- The lifting deck of a pallet shuttle rises 45 mm. Four of these keep it upright and carry it along when the cart brakes.
- Heights are from the rail's running ledge, with the deck down.
- Above: a steel beam of the deck, 19 mm thick, underside at 105.9 mm, with a round seat Ø20 and 5 mm deep. The beam may be drilled from above.
- Guide: a fixed bronze bush, bore Ø20, from 62 to 104.1 mm.
- The deck must not lift out of its guides. A stop under the bush may be up to Ø28, and must stay above height 5 mm.
- The deck may tilt 3.9 mrad through chain wear and shaft twist, and must not jam.
- Side load: a quick stop puts 2 kN on the set; allow half of it on one.
- Greased, dusty air. Yearly need: 600.

Tilt settles the diameter. The bush guides over about 41 mm, and 3.9 mrad across that needs 0.16 mm of play. I grind the pin to 19.8 mm, and the 0.2 mm of play allows 4.9 mrad.

With the deck up, the beam stands about 47 mm above the bush. A side load of 1 kN there bends the pin with 47 N m, or 62 MPa in the solid section. 42CrMo4 carries that easily and grinds to a good running surface.

The length is 94.9 mm: 5 mm in the beam's seat, and the rest down to height 16. At full lift the lower end stands at 61 mm, 1 mm under the bush, so a washer screwed on there keeps the deck in without limiting its stroke.

Both ends are faced, chamfered 1 mm and tapped M8, 18 mm deep. The pin can go in either way up.

CAD program (build123d, mm):

```python
"""Guide pin. Its lower end lies on z = 0, which is height 16 above the rail's ledge with the deck down."""

from build123d import *

FOOTED = (Align.CENTER, Align.CENTER, Align.MIN)
HANGING = (Align.CENTER, Align.CENTER, Align.MAX)
PITCH = {3: 0.5, 4: 0.7, 5: 0.8, 6: 1, 8: 1.25, 10: 1.5, 12: 1, 18: 1}  # thread: pitch; M12 x 1 and M18 x 1 are fine threads
DECK_T = 3.04
GUIDE_D = 20
GUIDE_FOOT = 16
GUIDE_SEAT = 5
GUIDE_TAP = 18
GUIDE_PIN_D = GUIDE_D - 0.2  # lets the deck tilt 4.9 mrad; the shafts' wind-up asks 1.1, and 0.5 % of the tie chain's wear 2.8
DECK_Z = 128
BEAM_H = 19.05
BEAM_Z = DECK_Z - DECK_T - BEAM_H


def tapped(d, depth):
    """A blind tapped hole at each current location; the drill runs three pitches deeper."""
    Cylinder(d / 2, depth, align=HANGING, mode=Mode.SUBTRACT)
    Cylinder((d - PITCH[d]) / 2, depth + 3 * PITCH[d], align=HANGING, mode=Mode.SUBTRACT)


def facing(point, way):
    """A location on a face that looks that way."""
    return Plane(point, z_dir=way).location


GUIDE_L = BEAM_Z + GUIDE_SEAT - GUIDE_FOOT

with BuildPart() as part:
    Cylinder(GUIDE_PIN_D / 2, GUIDE_L, align=FOOTED)
    chamfer(part.edges().filter_by(GeomType.CIRCLE), 1)
    with Locations((0, 0, GUIDE_L), facing((0, 0, 0), (0, 0, -1))):
        tapped(8, GUIDE_TAP)

result = part.part
```
